- Closes a wheel motor's fixed planet carrier, and carries the wheel's outer bearing.
- Datum: the plane of the carrier's three post ends, on the wheel's axis; heights outward, in mm.
- Posts: threaded M3, at radius 28, at 60°, 180° and 300°.
- Planet pins: 4 across, at radius 23.1, at 0°, 120° and 240°, ending at height 3. The planets end at −0.5.
- Bearing: 12 × 28 × 8, from 6.5 to 14.5. Its inner ring stands still and must slide on. It needs 0.3 of axial play, as the castings' heights vary.
- The hub turns round it all: free radius 33.7 above height 0.7, its inner face at 6.5, and room for the centre up to 15.5.
- Loads: 129 N across the bearing; 95 N on each pin, shared with the carrier.
- Grease, no water. 12,000 a year.

Plate and bearing seat are one die casting in A380, so no separate stub has to be pressed in and trued.

The plate is 3 mm thick and 33 mm in radius, which clears the turning hub by 0.7 mm. It lies 0.5 mm over the planets and keeps them on their pins.

The stub is turned to 11.98 mm, so the bearing's ring slides on. Its shoulder stops at 6.2 mm, 0.3 mm short of the bearing, which gives the play. The stub is cored from the planets' side to about 6 mm, which leaves walls near 3 mm round the bearing's seat, like the plate's own. Between plate and shoulder the wall is 4.8 to 5.7 mm, so the casting cools last there and may hold pores. The bearing's 129 N, 7.5 mm above the plate, bends that foot with only 1.7 MPa (968 N mm on 560 mm³), so they do no harm.

The pins' holes are reamed to 4.02 mm, so the plate slides over all three and still supports their free ends. The holes' lead-in takes 0.4 mm of the plate's 3 mm, and half of 95 N on 4 × 2.6 mm is only 4.6 MPa. Three clearance holes of 3.4 mm take the screws into the posts.

The model, in CadQuery:

```python
"""End plate. z runs outward; the brief's datum, the plane of the post ends, lies at z = 65.5."""

import cadquery as cq

MODULE, SUN_TEETH, PLANET_TEETH, PLANETS = 0.7, 12, 54, 3
PLANET_R = MODULE * (SUN_TEETH + PLANET_TEETH) / 2
AXLE_D = 12
SLIP_R = AXLE_D / 2 - 0.01  # g6: the hub bearings' inner rings stand still, and slide on
END_FLOAT = 0.3  # of hub and rotor, so that no stack of castings preloads their bearings
HUB_BEARING, HUB_BEARING_Z = (12, 28, 8), (9, 72)  # 6001
POST_R, END_PLATE_Z, END_PLATE_R = 28, (65.5, 68.5), 33
PLANET_PIN = (4, 18)

CLEARANCE = {3: 3.4, 4: 4.4}
LEAD_IN = 0.4

HUB_POCKET_Z = HUB_BEARING_Z[1] + HUB_BEARING[2]
STUB_Z = HUB_BEARING_Z[1] - END_FLOAT
PIN_HOLE_D = PLANET_PIN[0] + 0.02

z0, z1, stub = *END_PLATE_Z, SLIP_R
plate = (
    cq.Workplane("XZ")
    .polyline([
        (3.5, z0), (END_PLATE_R, z0), (END_PLATE_R - 0.2, z1), (9, z1), (8, STUB_Z), (stub, STUB_Z),
        (stub, HUB_POCKET_Z - 0.5), (stub - 0.5, HUB_POCKET_Z),
        (0, HUB_POCKET_Z), (0, HUB_POCKET_Z - 3), (2.9, HUB_POCKET_Z - 3),
    ])
    .close()
    .revolve(360, (0, 0), (0, 1))
)

# planet pins, reamed with a lead-in, and post screws
plate = (
    plate.copyWorkplane(cq.Workplane("XY", origin=(0, 0, z1)))
    .polarArray(PLANET_R, 0, 360, PLANETS)
    .cskHole(PIN_HOLE_D, PIN_HOLE_D + 2 * LEAD_IN, 90)
    .polarArray(POST_R, 180 / PLANETS, 360, PLANETS)
    .hole(CLEARANCE[3])
)

result = plate
```
